Three small stops along the front of a nest give a plastic loudspeaker housing its position. 300 a year. Each stands on a flat plate with two M4 threads, 34 mm apart and 10 mm behind the plate's front edge. The housing's wall, 13 mm high, must come to rest 10 mm behind the line of those threads. Air pushers press it there with up to 200 N on one stop, every minute or so for two shifts. To unload, the operator lifts the housing 20 mm and draws it forward over the stop, so nothing may stand higher than that or scratch the plastic.

The plastic housing decides the material. Phenolic laminate is softer than metal on the housing, yet firm enough to keep its place; it is milled and left uncoated.

The block is 20 mm deep, so with the screws on its middle line the rear face is the stop and the front face is flush with the plate's edge. It is 55 mm wide: 200 N over the 51 x 13 mm between its rounded corners is 0.30 MPa, which leaves no mark. At 15 mm high it backs the whole wall and leaves 5 mm when the housing is lifted over it.

The M4 heads sink into 5 mm counterbores, 1 mm below the top. The upright corners are rounded to 2 mm. The top edges, over which the housing passes, have a 1 mm chamfer all round, since sharp ones would scratch it when a lift falls short; the rear face stays flat to 14 mm, still above the 13 mm wall. The push tips the block with about 200 x 6.5 = 1,300 N mm, or 65 N a screw at 10 mm from the front edge.

CAD program (FreeCAD, mm):

```python
"""Front stop."""

import FreeCAD as App
import Part
from FreeCAD import Vector

CLEARANCE = {3: 3.4, 4: 4.5, 5: 5.5, 8: 9}  # ISO 273, medium
COUNTERBORE = {3: 6.5, 4: 8, 5: 10}


def grid(first, second):
    return [(a, b) for a in first for b in second]


def about(half, middle=0):
    return middle - half, middle + half


STOP_BLOCK = (55, 20, 15)
STOP_BLOCK_HOLES = grid(about(17), (0,))


def drill(shape, places, d, depth):
    return shape.cut([Part.makeCylinder(d / 2, depth, place, Vector(0, 0, -1)) for place in places])


def counterbore(shape, places, m, depth, through):
    shape = drill(shape, places, CLEARANCE[m], through)
    return drill(shape, places, COUNTERBORE[m], depth)


width, depth, height = STOP_BLOCK
stop = Part.makeBox(width, depth, height, Vector(-width / 2, -depth / 2, 0))
stop = stop.makeFillet(2, [e for e in stop.Edges if abs(e.CenterOfMass.z - height / 2) < 0.01])
stop = stop.makeChamfer(1, [e for e in stop.Edges if e.CenterOfMass.z > height - 0.01])  # the housing passes over these edges
stop = counterbore(stop, [Vector(x, y, height) for x, y in STOP_BLOCK_HOLES], 4, 5, height)

result = stop
Part.show(result)
```
